A pressing plate, 12 mm thick, hangs under a 15 mm carrier plate on six of these, each inside a compression spring with a 20 mm inside diameter. At rest the spring holds the plates 63 mm apart with 240 N. Under load they close by up to 12 mm and must then meet a solid stop, which may take 0.5 kN at each place. The lower plate has an M8 thread, the upper one a 12.5 mm hole in which the part slides; an M10 nut above the carrier sets the plates level. About a million strokes a year, and 1,200 pieces.

One turned piece can hang the plate, guide the spring and end the stroke. C45 bright bar suits it, with a thread cut at each end.

From below: an M8 thread, 0.5 mm short of the plate's far side, with a relief so that the shoulder pulls up tight. Then an 18 mm body, 1 mm clear of the spring all round. It ends at 51 mm, which is 63 less the 12 mm of travel, and its shoulder is the stop: 0.5 kN on about 100 mm2 is 5 MPa, which even a soft carrier bears. A 12 mm journal slides in the 12.5 mm hole, and an M10 thread on top takes the levelling nut.

A 5 mm cross hole through the body takes a bar for tightening, since a round body offers a spanner no hold.

The part in CadQuery (millimetres):

```python
"""Platen stud. M8 into the platen, a body that guides the spring and ends the float, a journal for the carrier, M10 for the levelling nut."""

import cadquery as cq

LEAD_IN = 0.5
PLATEN = (450, 300, 12)
CARRIER, SPRING_L, FLOAT = (440, 300, 15), 63, 12
STUD_BODY = 18
STUD_GUIDE = 12

STUD_NECK, STUD_TOP = SPRING_L + CARRIER[2] - 4, SPRING_L + CARRIER[2] + 11

stop, foot, journal = SPRING_L - FLOAT, 0.5 - PLATEN[2], STUD_GUIDE
stud = (
    cq.Workplane("XZ")
    .polyline([
        (0, foot), (8 / 2 - LEAD_IN, foot), (8 / 2, foot + LEAD_IN), (8 / 2, -2),
        (6.2 / 2, -2), (6.2 / 2, 0),
        (STUD_BODY / 2 - LEAD_IN, 0), (STUD_BODY / 2, LEAD_IN),
        (STUD_BODY / 2, stop - LEAD_IN), (STUD_BODY / 2 - LEAD_IN, stop),
        (journal / 2, stop), (journal / 2, STUD_NECK - LEAD_IN), (journal / 2 - LEAD_IN, STUD_NECK),
        (7.8 / 2, STUD_NECK), (7.8 / 2, STUD_NECK + 3),
        (10 / 2, STUD_NECK + 3), (10 / 2, STUD_TOP - LEAD_IN), (10 / 2 - LEAD_IN, STUD_TOP), (0, STUD_TOP),
    ])
    .close()
    .revolve(360, (0, 0, 0), (0, 1, 0))
)
stud = stud.cut(cq.Workplane("YZ", origin=(0, 0, stop / 2)).circle(5 / 2).extrude(STUD_BODY, both=True))  # for a tommy bar

result = stud
```
